One shaft carries a motor's cage rotor and, overhung, the rotor of a vacuum pump. Distances run from the front bearing's rear face, positive toward the pump.
- Front bearing: 15 mm bore, 0 to 11. Rear bearing: the same, −111 to −122.
- Spacer and shim: 11 to 22.04; the spacer's bore is 15.05 mm.
- Pump rotor: 14 mm bore, from 22.04, with a 5 × 5 × 16 key centred at 32. An M6 screw and washer clamp it against a recess floor at 47.44.
- Cage core: bore 19.56 mm, −28 to −88, shrunk on.
- V-ring for a 15 mm shaft: −126.5 to −131.
- Fan: pressed on, 11.8 mm bore with a flat 5 mm from the axis, −131 to −143, then a 12 × 1 circlip.

Torque is 1.3 N·m, at 2,800 rpm. Gas pushes sideways with 170 N at 39.5, where the rotor may move 0.03 mm at most. Yearly need: 10,000.

The sag limit matters more than strength. Taken as 15 mm throughout, the shaft moves 170 × 34² × 156 / (3 × 210,000 × 2,485) = 0.02 mm at the pump rotor. Bending at the front bearing is 170 × 34 / 331 = 17 MPa, low for C45.

It is turned from bar, and all seats are ground between 60° centres in both ends, so that they run true to each other.

A 22 mm collar between 0 and −28 gives the front bearing and the cage core a shoulder each. The core seat is 19.6 mm, 0.04 mm over the core's bore, for the shrink fit.

The 14 mm stub starts at 21, inside the spacer, so the pump rotor rests on the shim and not on a step of the shaft. The stub ends at 47, which is 0.44 mm short of the recess floor, so the washer clamps the rotor. Lead-in chamfers of 0.5 mm help the bearings on.

The model, in CadQuery:

```python
"""Shaft."""

import math
import cadquery as cq

SHOULDER_Y = 77
CORE_Y = 135
REAR_BEARING_Y = 188
FAN_Y = 208
PITCH = {3: 0.5, 4: 0.7, 5: 0.8, 6: 1}  # ISO 261 coarse threads
SHAFT_THREAD = 12
BEARING_ID = 15
STUB_D = 14
KEY_W = 5
KEY_L = 16
KEY_FLOOR = 4
KEY_Z = 32
CORE_L = 60
SHAFT_D, COLLAR_D, STUB_ROOT, STUB_END, FAN_SEAT_D, FAN_FLAT, TAIL_L = 19.6, 22, 21, 47, 12, 5, 16
CENTRE_D = 7, 4  # 60 degree centres at the pump end and the fan end
TAIL_GROOVE_D, TAIL_GROOVE_W = 11.5, 1.1  # DIN 471
CORE_SHOULDER, REAR_SHOULDER, FAN_SHOULDER = (SHOULDER_Y - y for y in (CORE_Y - CORE_L / 2, REAR_BEARING_Y, FAN_Y))
SHAFT_STEPS = [(STUB_D - 0.01, STUB_ROOT, STUB_END), (BEARING_ID + 0.01, 0, STUB_ROOT), (SHAFT_D, REAR_SHOULDER, CORE_SHOULDER),
               (BEARING_ID + 0.01, FAN_SHOULDER, REAR_SHOULDER), (FAN_SEAT_D, FAN_SHOULDER - TAIL_L, FAN_SHOULDER)]  # diameter, from, to
FAN_HUB_L = 12


def slope(angle):
    return math.tan(math.radians(angle))


def turn(*profile):
    """Revolves (radius, z) points about z."""
    return cq.Workplane("XZ").polyline(profile).close().revolve(360, (0, 0, 0), (0, 1, 0))


shaft = turn((0, CORE_SHOULDER), (COLLAR_D / 2 - 0.5, CORE_SHOULDER), (COLLAR_D / 2, CORE_SHOULDER + 0.5), (COLLAR_D / 2, -1), (COLLAR_D / 2 - 1, 0), (0, 0))
for d, z0, z1 in SHAFT_STEPS:
    low, high = 0.5 * (z0 < 0), 0.5 * (z1 >= 0)  # lead-in chamfers
    shaft = shaft.union(turn(*dict.fromkeys([(0, z0), (d / 2 - low, z0), (d / 2, z0 + low), (d / 2, z1 - high), (d / 2 - high, z1), (0, z1)])))

tail_groove = (
    cq.Workplane("XY", origin=(0, 0, FAN_SHOULDER - FAN_HUB_L))
    .circle(SHAFT_D / 2)
    .circle(TAIL_GROOVE_D / 2)
    .extrude(-TAIL_GROOVE_W)
)
keyway = cq.Workplane("YZ", origin=(KEY_FLOOR, 0, KEY_Z)).slot2D(KEY_L, KEY_W, 90).extrude(KEY_W)
fan_flat = (
    cq.Workplane("XY", origin=(FAN_FLAT, 0, FAN_SHOULDER - TAIL_L))
    .box(FAN_SEAT_D, FAN_SEAT_D, TAIL_L, centered=(False, True, False))
)
shaft = shaft.cut(tail_groove).cut(keyway).cut(fan_flat)

# Blind tapped hole, drilled two pitches deeper than the thread.
shaft = (
    shaft.faces(">Z").workplane().hole(6, SHAFT_THREAD)
    .faces(">Z").workplane().hole(6 - PITCH[6], SHAFT_THREAD + 2 * PITCH[6])
)

for d, z, way in zip(CENTRE_D, (STUB_END, FAN_SHOULDER - TAIL_L), (-1, 1)):
    shaft = shaft.cut(turn((0, z), (d / 2, z), (0, z + way * d / 2 / slope(30))))

result = shaft
```
